Back and floor of an outdoor mechanism box, clamped between a tank and the mechanism's rear plate.

- Datum: middle of the lower rear edge; x right, z up, y forward; mm.
- Cover: front and sides, 357.6 wide inside, front face at y 178, lower edge at z 2, roof underside at z 252.8. Three M5 screws a side at y 10, z 13, 121, 229. Without screws at the front, its lower edge there must be caught if someone pulls at it.
- Through the back (x, z): M10 mounting screws, with 1 mm of adjustment, at (-74, 20), (114, 20), (-7, 236), (159, 103); M10 frame studs at (-106, 233), (-106, 20), (141, 20), (162, 158); shaft Ø30 at (-17, 37); bearing cup Ø48 at (78, 142); lever shaft Ø16 at (124, 219); M8 nut at (34, 63); wire fitting Ø22 at (-134, 29).
- Through the floor (x, y): pull strips 18 × 2.5 at (-48, 119), (166, 61); connector Ø23 at (-146, 118), four M3 screws 26 apart.
- M4 points for wiring.
- Rain, dew. 800 a year.

Back, floor and side flanges can come from one blank, so I cut it by laser from 2 mm mild steel, fold it and zinc-plate it. Folding leaves no seam along the lower rear edge, where water would collect.

The tray is 356.6 mm wide, which gives the cover 0.5 mm a side. Flanges 18 mm deep run up both edges of the back and carry clinch nuts for the cover's screws, as 2 mm of sheet is too thin for an M5 thread. They start 5 mm above the corner, so that the folds don't collide. That leaves a hole of about 5 × 6 mm in each lower rear corner, wide enough for rain and wires; a foam pad, 8.5 × 12 × 4 mm, has to be tucked under each flange to close it. The back stops 2 mm below the roof and leaves room for a foam seal. Foam rings behind the back must close the gaps round the shaft and the wire fitting.

Three tabs, 16 mm wide and turned up 13 mm, stand 8 mm in front of the cover. That leaves room to lower it in behind them, and they catch its lower edge if it is pulled, so the front needs no screws.

The mounting holes are 13 mm, for the adjustment. The slots for the pull strips have only 0.8 mm of play in all, which keeps a 1 mm wire out. Holes near the folds are drilled after folding, in a jig.

CAD program (build123d, mm):

```python
"""Tray. Back and floor of the box, with flanges for the cover's screws and tabs for its front edge; the origin is the middle of the outer corner, the lower rear edge.
The front lies toward -y here, so the brief's y has the opposite sign."""

from math import acos, atan2, cos, degrees, dist, radians, sin
from build123d import *

def polar(radius, angle, centre=(0, 0)):
    return centre[0] + radius * cos(radians(angle)), centre[1] + radius * sin(radians(angle))


def heading(a, b):
    return degrees(atan2(b[1] - a[1], b[0] - a[0]))


def knee(a, from_a, b, from_b, side):
    """The point at these distances from a and b: left of the line a to b for side 1, right for -1."""
    span = dist(a, b)
    return polar(from_a, heading(a, b) + side * degrees(acos((from_a**2 + span**2 - from_b**2) / (2 * from_a * span))), a)


def on(origin, angle, point):
    """Where a point of a piece lies, with the piece at this origin and angle."""
    return polar(point[1], angle + 90, polar(point[0], angle, origin))


def corners(width, height, centre=(0, 0)):
    return [(centre[0] + i * width / 2, centre[1] + j * height / 2) for i in (-1, 1) for j in (-1, 1)]


GAP = 0.5  # between tray and cover, at the sides and the front
EDGE_BREAK = 0.3  # on the cut outline of the large sheet pieces that a hand meets
CLEARANCE = {3: 3.4, 4: 4.5, 5: 5.5, 6: 6.6, 8: 9, 10: 11, 12: 13}
CLINCH_HOLES = {3: 4.2, 4: 5.4, 5: 6.4}  # for self-clinching nuts
TANK_L = 660
END_Y = TANK_L / 2
BOSS_D, BOSS_H = 22, 12
POLE_X = -63
BOX_X0 = -266
BOX_X1 = 94
BOX_Z0 = 95
BOX_Z1 = 347
COVER_FRONT = -520
COVER_T = 1.2
BOX_X, BOX_W = (BOX_X0 + BOX_X1) / 2, BOX_X1 - BOX_X0
ROOF_SEAL_GAP = 2
TRAY_Y, TRAY_T, TRAY_FLANGE, TRAY_RELIEF = -END_Y - BOSS_H, 2, 18, 5
TAB_X, TAB_W, TAB_H, TAB_GAP = [-74 + 123 * k for k in (-1, 0, 1)], 16, 13, 8
COVER_SCREW, COVER_SCREW_Y, COVER_SCREW_Z = 5, -352, [214 + 108 * k for k in (-1, 0, 1)]
SOCKET_AT = (-232, -460)
SOCKET_BORE = 24
SOCKET_HOLES = (26, 26)
SOCKET_SCREW = 3
LEVER_AXIS = (38, 312)
MAIN_AXIS = (POLE_X - 40, 130)
MAIN_D = 30
NIPPLE_AT = (-220, 122)
PLATE_T = 8
PLATE_Y = TRAY_Y - TRAY_T - PLATE_T
ARM_T = 8
STRIP_T = 2.5
END_PLAY = 0.1
BEARING_D = 42
CUP_WALL = 3
CHARGING_D = 16
PILLAR_STUD = 10
MOUNTS = [(-160, 113), (28, 113), (-93, 329), (73, 196)]  # M10 mounting screws
MOUNT_HOLE = 13
OUTER_ARM_D = 100
RING_ARM_D = 42
PILLARS = [(-192, 326), (-192, 113), (55, 113), (76, 251)]
CAM_AXIS = (-8, 235)
RATCHET_TEETH = 36
RATCHET_ROOT = 50
PAWL_L = 85
PAWL_PIVOT = polar(36, 25, LEVER_AXIS)
PAWL_TIP = knee(CAM_AXIS, RATCHET_ROOT, PAWL_PIVOT, PAWL_L, -1)
RATCHET_PHASE = heading(CAM_AXIS, PAWL_TIP)
HOLD_LEAD, HOLD_LIFT = 180 / RATCHET_TEETH, 1.7  # these lead to HOLD_PIVOT, the place of the M8 nut
HOLD_L, HOLD_WAY, HOLD_TIP = 62, 94, polar(RATCHET_ROOT + HOLD_LIFT, RATCHET_PHASE + 180 + HOLD_LEAD, CAM_AXIS)
HOLD_PIVOT = polar(-HOLD_L, HOLD_WAY, HOLD_TIP)
TRIP_AXIS = (-152, 274)
TRIP_RING_ARM = 18
CLOSE_AXIS = (50, 160)
RELEASE_ARM = 30
TRIP_ROD = polar(TRIP_RING_ARM, 0, TRIP_AXIS)
TRIP_ROD_D = OUTER_ARM_D + ARM_T + END_PLAY
CLOSE_ROD = polar(RELEASE_ARM, 0, CLOSE_AXIS)
CLOSE_ROD_D = RING_ARM_D + ARM_T + END_PLAY
ROD_W = 18
ROD_PLAY = 0.8
PANEL_X = -211
PANEL_Z = 240
PANEL_SCREW, PANEL_FIXINGS = 4, [(PANEL_X - 13, PANEL_Z + side * 96) for side in (-1, 1)]
BONDING_AT = (-243, 108)
WIRE_CLIP, LOOM_CLIP, SOCKET_CLIP = [dict(bore=bore, thickness=1, tab=tab, width=10, screw=4) for bore, tab in ((5, 10), (8, 11), (11, 12))]
FLOOR_RUN_D = 122
FLOOR_CLIPS_X = (24, -48, -160)
FLOOR_CLIPS = [(x, PLATE_Y - FLOOR_RUN_D - WIRE_CLIP["tab"]) for x in FLOOR_CLIPS_X]
SOCKET_POST = (-250, -412)
HEATER_AT = (-95, -502)
HEATER_SCREWS = [(-30, -6), (30, 6)]
FLOOR_FIXINGS = [*FLOOR_CLIPS, SOCKET_POST, *[on(HEATER_AT, 0, spot) for spot in HEATER_SCREWS]]


def outline(points, plane=Plane.XY):
    """A closed sketch through (u, v) or (u, v, corner radius)."""
    flat = list(dict.fromkeys(p[:2] for p in points))
    if sum(a[0] * b[1] - a[1] * b[0] for a, b in zip(flat, flat[1:] + flat[:1])) < 0:
        flat.reverse()
    with BuildSketch() as sketch:
        Polygon(*flat, align=None)
        for radius in sorted({p[2] for p in points if len(p) > 2}):
            fillet([v for v in sketch.vertices() if any(p[2:] == (radius,) and dist(p[:2], (v.X, v.Y)) < 1e-4 for p in points)], radius)
    return plane * sketch.sketch


def folded(path, thickness, radius, plane=Plane.XY):
    """The section of a folded sheet: one face runs along the path, the metal lies to its left."""
    ways = [heading(a, b) for a, b in zip(path, path[1:])]
    near, far = [path[0]], [polar(thickness, ways[0] + 90, path[0])]
    for point, before, after in zip(path[1:], ways, ways[1:]):
        turn = (after - before + 180) % 360 - 180
        near.append((*point, radius + thickness * (turn > 0)))
        far.append((*polar(thickness / cos(radians(turn / 2)), before + turn / 2 + 90, point), radius + thickness * (turn < 0)))
    return outline([*near, path[-1], polar(thickness, ways[-1] + 90, path[-1]), *far[::-1]], plane)


def break_edges(thickness, size):
    """Chamfers the cut outline of the open sheet piece on both faces; size 0 leaves it as it comes off the laser."""
    if size:
        skins = [skin for skin in faces() if all(abs(rim.length - thickness) > 1e-3 for rim in skin.edges())]
        rims = [rim for skin in skins for rim in skin.outer_wire().edges()]
        chamfer([rim for rim in rims if rims.count(rim) == 1], size)


edge_break = EDGE_BREAK

half, floor_z = BOX_W / 2 - COVER_T - GAP, BOX_Z0 - TRAY_T
high, deep = BOX_Z1 - COVER_T - ROOF_SEAL_GAP - floor_z, TRAY_Y - COVER_FRONT
with BuildPart() as tray:
    extrude(folded([(COVER_T + GAP - deep, 0), (0, 0), (0, high)], TRAY_T, TRAY_T, Plane.YZ), half - TRAY_RELIEF, both=True)
    extrude(folded([(half, -TRAY_FLANGE), (half, 0), (-half, 0), (-half, -TRAY_FLANGE)], TRAY_T, TRAY_T, Plane.XY.offset(TRAY_RELIEF)),
            high - TRAY_RELIEF)
    with Locations((0, COVER_T + GAP - deep, 0)):
        Box(2 * half, deep - 8, TRAY_T, align=(Align.CENTER, Align.MIN, Align.MIN))
    for x in TAB_X:
        tip = -deep - TAB_GAP - TRAY_T
        extrude(folded([(tip, TAB_H), (tip, 0), (4 - deep, 0)], TRAY_T, TRAY_T, Plane.YZ.offset(x - BOX_X)), TAB_W / 2, both=True)
    with BuildSketch(Plane.XZ), Locations((-BOX_X, -floor_z)):
        for diameter, places in ((CLEARANCE[PILLAR_STUD], PILLARS), (MOUNT_HOLE, MOUNTS), (MAIN_D + 4, [MAIN_AXIS]),
                                 (BEARING_D + 2 * CUP_WALL + 2, [CAM_AXIS]), (CHARGING_D + 1, [LEVER_AXIS, HOLD_PIVOT]),
                                 (BOSS_D + 2, [NIPPLE_AT]), (CLINCH_HOLES[PANEL_SCREW], [BONDING_AT, *PANEL_FIXINGS])):
            with Locations(places):
                Circle(diameter / 2)
    extrude(amount=TRAY_T, mode=Mode.SUBTRACT)
    with BuildSketch(), Locations((-BOX_X, -TRAY_Y)):
        with Locations([(top[0], PLATE_Y - depth - STRIP_T / 2) for top, depth in ((TRIP_ROD, TRIP_ROD_D), (CLOSE_ROD, CLOSE_ROD_D))]):
            RectangleRounded(ROD_W + ROD_PLAY, STRIP_T + ROD_PLAY, 0.5)
        with Locations(SOCKET_AT):
            Circle(SOCKET_BORE / 2)
            with Locations(corners(*SOCKET_HOLES)):
                Circle(CLINCH_HOLES[SOCKET_SCREW] / 2)
        with Locations(FLOOR_FIXINGS):
            Circle(CLINCH_HOLES[PANEL_SCREW] / 2)
    extrude(amount=TRAY_T, mode=Mode.SUBTRACT)
    with BuildSketch(Plane.YZ), Locations([(COVER_SCREW_Y - TRAY_Y, z - floor_z) for z in COVER_SCREW_Z]):
        Circle(CLINCH_HOLES[COVER_SCREW] / 2)
    extrude(amount=half, both=True, mode=Mode.SUBTRACT)
    break_edges(TRAY_T, edge_break)

result = tray.part
```
